Needed: 12,000 a year of a piece that, used in facing pairs, holds two antennas on a drone's arm. One antenna stands above the arm, the other hangs below. All sizes are from the point where the arm's axis crosses the antennas' vertical axis.
- Arm: horizontal tube, 40 mm outside, 1.5 mm wall, with a 4.2 mm hole in each side at the datum.
- Upper antenna: 24 mm diameter, 25 g, from 46 to 112 mm up. A groove 1.3 mm deep, 2.5 mm wide at its mouth and 1.2 mm at its floor, runs round it at 59.5 mm.
- Lower antenna: 18 mm diameter, 18 g, from 36 to 130 mm down, with the same groove at 43 mm.
- A 1.37 mm coaxial lead leaves the inner end of each antenna and must get out along the arm.
- The arm shakes at about 39 Hz in hover. Neither antenna may slide, and the holder may not turn on the arm.
- Rain and sun.

Both antennas and the arm lie in one vertical plane, so a holder split on that plane opens for all three at once. Each half carries plain screw holes on one side and bosses on the other. Turned round, it fits its own copy, and one mould in PA6 makes both. The PA6 must be a black, UV-stabilised grade, since the plain one turns brittle in the sun.

The form is a cross: a barrel with a 2.5 mm wall round the tube, and an upright sleeve that narrows to each antenna. The seats are 0.02 mm under the tube's size and 0.08 mm under the antennas', and the halves stand 1 mm apart, so the screws always clamp.

Friction alone is not trusted in vibration. A rib in each seat lies in the antenna's groove, and a 4.1 mm peg enters the hole in the tube. The sleeve is hollow between the antennas and the tube, which leaves room for the leads to bend. Shallow cuts at the split, just above and below the tube, let them out.

CAD program (OpenSCAD, mm):

```openscad
// Antenna clamp.

$fn = 96;

CLEAR = 3.4;  // for M3 screws
PILOT = 2.4;  // for 2.9 mm thread-forming screws
WALL = 2.5;

TUBE_D = 40;
TUBE_WALL = 1.5;
SPLIT = 0.5;  // half the gap that a clamp's screws draw shut
INDEX_HOLE = 4.2;
MAST_D = 24;
WHIP_D = 18;
MAST_GRIP = 0.02;  // under the tube's size
ANTENNA_GRIP = 0.08;  // under the antennas' size
// a rib of the clamp lies in each antenna's groove
MAST_GROOVE = 59.5;
WHIP_GROOVE = -43;
KEY_W = 2.4;
KEY_DEPTH = 1.2;
MAST_EARS = [[24.5, 53], [21.5, -29]];

MAST_SLEEVE = [
    [WHIP_D / 2 + WALL, -48],
    [WHIP_D / 2 + WALL, -38],
    [19, -22],
    [19, 50],
    [MAST_D / 2 + WALL, 56],
    [MAST_D / 2 + WALL, 64]
];

function lean(height, draft) = abs(height) * tan(draft);

function antenna_seat(d, groove) =
    let (r = (d - ANTENNA_GRIP) / 2) [
        [r, groove - 4.4],
        [r, groove - KEY_W / 2],
        [r - KEY_DEPTH, groove - KEY_W / 4],
        [r - KEY_DEPTH, groove + KEY_W / 4],
        [r, groove + KEY_W / 2],
        [r, groove + 5.6]
    ];

whip = antenna_seat(WHIP_D, WHIP_GROOVE);
mast = antenna_seat(MAST_D, MAST_GROOVE);
plain = MAST_EARS;
bossed = [for (p = MAST_EARS) [-p[0], p[1]]];
low = MAST_SLEEVE[0][1] - 1;
skin = TUBE_D / 2;

// A round-ended strip along x, centred on the origin.
module strip(length, width) {
    r = 0.45 * width;
    offset(r = r)
        square([length + width - 2 * r, width - 2 * r], center = true);
}

// A profile of (radius, height) turned about the y axis.
module turned_y(profile) {
    rotate([-90, 0, 0]) rotate_extrude() polygon(profile);
}

// A profile of (radius, height) turned about the x axis.
module turned_x(profile) {
    rotate([0, 90, 0]) rotate_extrude() polygon(profile);
}

// Round bosses, d across at z0; with draft they narrow toward z1.
module pegs(spots, z0, z1, d, draft = 0) {
    h = abs(z1 - z0);
    for (p = spots)
        translate([p[0], p[1], z0])
            mirror([0, 0, z1 < z0 ? 1 : 0])
                cylinder(h = h, r1 = d / 2, r2 = d / 2 - lean(h, draft));
}

// The cross-shaped holder: x along the arm, y up.
module mast_form() {
    r = TUBE_D / 2 + WALL;
    turned_y(concat(
        [[0, MAST_SLEEVE[0][1] - 0.7]],
        MAST_SLEEVE,
        [[0, MAST_SLEEVE[5][1] + 0.8]]
    ));
    turned_x([[0, -29.3], [r, -28], [r, 28], [0, 29.3]]);
}

module clamp() {
    difference() {
        union() {
            intersection() {
                mast_form();
                translate([-50, -60, SPLIT]) cube([100, 140, 40]);
            }
            for (p = MAST_EARS)
                translate([0, p[1], SPLIT])
                    linear_extrude(WALL) strip(2 * p[0], 10);
            pegs(bossed, SPLIT, 11, 6.4, 1);
        }

        turned_y(concat(
            [[0, low], [whip[0][0], low]],
            whip,
            [[19 - WALL, -21.4], [19 - WALL, 49.2]],
            mast,
            [[0, mast[5][1]]]
        ));
        translate([-30, 0, 0])
            rotate([0, 90, 0]) cylinder(d = TUBE_D - MAST_GRIP, h = 60);

        // ways out for the coax
        for (s = [0, 1])
            mirror([0, s, 0])
                translate([-30, skin - 1, 0]) cube([60, 4.4, SPLIT + 1]);

        pegs(plain, 0, 4, CLEAR);
        // cored holes for thread-forming screws
        pegs(bossed, 0, 12, PILOT + 0.1, 0.7);
    }

    // keys it to the tube
    pegs([[0, 0]], skin + 0.5, skin - TUBE_WALL, INDEX_HOLE - 0.1, 2);
}

clamp();
```
